We need the two cross members that carry the battery and its electrics shelf inside a welded aluminium hull. Each spans 398 mm between the inner faces of two longitudinal beams, which stand from 116 to 176 mm above the ground. The battery slides in from the rear on a thin tray, so the top of the member must sit at 170 mm, level with the hatch's lower edge. The belly's inside is at 114.

From the member's middle, M6 screws come down from the shelf at 176 mm to each side and 19 mm forward. On the rear member only, the battery's stop adds two at 75 mm to each side and 8 mm rearward. Battery, shelf and electrics weigh 25 kg over the two members. Allow 5 g for kerbs, so about 610 N each. The hull is dry inside. We build 40 hulls a year, so 80 members.

This is a short beam with four threads, so flat bar does it: 50 × 10 mm 6061-T6, sawn to 398 mm and welded to the beams at both ends. It welds to the aluminium hull without a joint between metals.

With the 610 N taken at mid-span on free ends, the moment is 610 × 398 / 4 = 61 Nm. The section modulus is 50 × 10² / 6 = 833 mm³, so the stress is at most 73 MPa. The welded ends halve it, which also suits the softened metal beside the welds.

The 50 mm width takes both rows of screws, 27 mm apart, with metal round each. The 10 mm thickness gives M6 a full thread without inserts. The threads are cut after welding, so that they line up with the shelf. Both members get all four holes: one drawing then serves front and rear, and two holes stay empty in the front one.

CAD program (CadQuery, mm):

```python
"""Floor bar."""

import cadquery as cq

SIDES = (1, -1)  # right, left
hull_half = 220
side_t = 6
inner_half = hull_half - side_t
beam_t = 15
floor_bar_w = 50
floor_bar_t = 10
shelf_screw_at, stop_screw_at = (176, 19), (75, -8)  # from the middle of a floor bar

result = (
    cq.Workplane("XY")
    .box(2 * (inner_half - beam_t), floor_bar_w, floor_bar_t)
    .pushPoints([(s * x, y) for s in SIDES for x, y in (shelf_screw_at, stop_screw_at)])
    .circle(6 / 2)
    .cutThruAll()
)
```
